- Carries the magnet ring of a small wheelchair-drive motor on its shaft.
- Datum: the inner face of the rear shaft bearing.
- Shaft: steel, 8 mm. Bearings 688 at both ends, their inner faces 23.5 mm apart; only the inner rings, 10.6 mm across, may be touched.
- Magnet ring: 40 mm bore, 49.8 mm outside, lying from 5.5 to 19.5 mm. It is glued and needs a stop at its rear end.
- Stator bore: 51 mm.
- Torque: 0.75 N m rated, 1.7 N m peak, at up to 3,100 rpm. It may run 60 K above room temperature.
- 1,200 a year.

Every surface is round and must run true, so the hub is turned from 6061-T6 bar. Aluminium keeps the solid middle light.

The magnet seat is 39.96 mm, which leaves a thin film for the glue. A lip 44 mm across and 1.5 mm thick stops the ring at its rear end and stays inside the stator.

The 7.96 mm bore is pressed onto the 8 mm shaft. Heated by 60 K, aluminium outgrows steel by only 0.006 mm on this diameter, so most of the 0.04 mm of interference remains. Even 20 MPa of pressure at a friction of 0.1 would hold over 4 N m along the 23 mm bore, against 1.7 N m at peak.

The ends narrow to 10.6 mm and reach both bearings, so the hub also spaces their inner rings and no separate spacers are needed.

The part in build123d (millimetres):

```python
"""Rotor hub. The datum, the rear bearing's inner face, lies at z = -9.5, and z runs toward the other bearing."""

from build123d import *

MOTOR_ROOM = -9.5
STACK = 10
STACK_AT = -2
MAGNET_BORE_R = 20
PLATE_AT = 14


def outline(points, plane=Plane.XY):
    """A polygon; a third number rounds that corner, or chamfers it if it is negative."""
    with BuildSketch(plane) as sketch:
        Polygon(*[p[:2] for p in points], align=None)
        for x, y, size in (p for p in points if len(p) == 3):
            corner = sketch.vertices().sort_by_distance((x, y, 0))[0]
            fillet(corner, size) if size > 0 else chamfer(corner, -size)
    return sketch.sketch


def section(points):
    """Half a section, radius and height, to revolve about z."""
    return outline(points, Plane.XZ)


r, low, high = MAGNET_BORE_R - 0.02, STACK_AT - 2, STACK_AT + STACK + 2
with BuildPart() as hub:
    revolve(section([(3.98, MOTOR_ROOM, -0.3), (5.3, MOTOR_ROOM), (5.3, MOTOR_ROOM + 1), (7, low - 1.5), (22, low - 1.5), (22, low), (r, low), (r, high, -0.5),
                     (7, high), (5.3, PLATE_AT - 1), (5.3, PLATE_AT), (3.98, PLATE_AT, -0.3)]), Axis.Z)

result = hub.part
```
